A camera carriage trips an inductive limit switch, then may run on for 83 mm to its buffer. The switch must stay tripped all that way.

- The switch, M8 with a 2 mm range on all metals, looks up at the undersides of the carriage's bearing housings from 1 mm below. Its axis is 33 from the rail's middle.
- Each row has two housings with a 42 mm gap between them, where the switch would release. This part fills the gap.
- The housings hang 18 below the carriage plate.
- The plate has two holes for M3 screws from above, 24 apart, centred in the gap and 32.5 from the rail's middle. The screws reach 5.2 below the plate.
- The rail's round track comes out to 25 from the middle, and the plate's edge is at 37.
- Two per machine, 20 a year. No load but its own weight.

All the switch needs is metal at the same level as the housings. A plain block does that: 41 long, 9 wide and 18 high, sawn from 6061-T6 bar. The switch senses all metals, so light aluminium serves, and the block weighs 41 x 9 x 18 x 0.0027 = 18 g.

The length leaves 0.5 at each end of the gap. That is far narrower than the 8 mm switch, so the signal should hold across it. The height of 18 brings the underside level with the housings and keeps the sensing gap at 1 mm.

At 9 wide and centred 32.5 out, the block runs from 28 to 37. It clears the track by 3 and ends flush with the plate.

Two M3 threads, 24 apart and 6.5 deep, take the screws' 5.2. Two screws also keep the block from turning towards the track.

The model, in CadQuery:

```python
"""Switch flag. Fills the gap in a row of the camera carriage's bearing housings, level with their undersides, so that a limit switch stays tripped up to the buffer. Z = 0 lies on the plate"""

import cadquery as cq

PITCH = {3: 0.5, 4: 0.7, 5: 0.8, 6: 1, 8: 1.25, 12: 1.75}
TRACK_Z = 28
PLATE_LENGTH = 100
PLATE_Z = 37
BLOCK_LENGTH = 29
FLAG_LENGTH, FLAG_WIDTH, FLAG_SCREW_X, FLAG_THREAD = PLATE_LENGTH - 2 * BLOCK_LENGTH - 1, 9, 12, 6.5
SIGNS = (-1, 1)


def tap(body, places, size, depth):
    """A blind thread, and the core hole that goes on beyond it."""
    return (
        body.faces(">Z").workplane(origin=(0, 0, 0))
        .pushPoints(places).hole(size, depth)
        .faces(">Z").workplane(origin=(0, 0, 0))
        .pushPoints(places).hole(size - PITCH[size], depth + 2.5 * PITCH[size])
    )


BLOCK_HALF = PLATE_Z - TRACK_Z
FLAG_HEIGHT, FLAG_TAPS = 2 * BLOCK_HALF, [(k * FLAG_SCREW_X, 0) for k in SIGNS]

flag = cq.Workplane("XY").rect(FLAG_LENGTH, FLAG_WIDTH).extrude(-FLAG_HEIGHT)

result = tap(flag, FLAG_TAPS, 3, FLAG_THREAD)
```
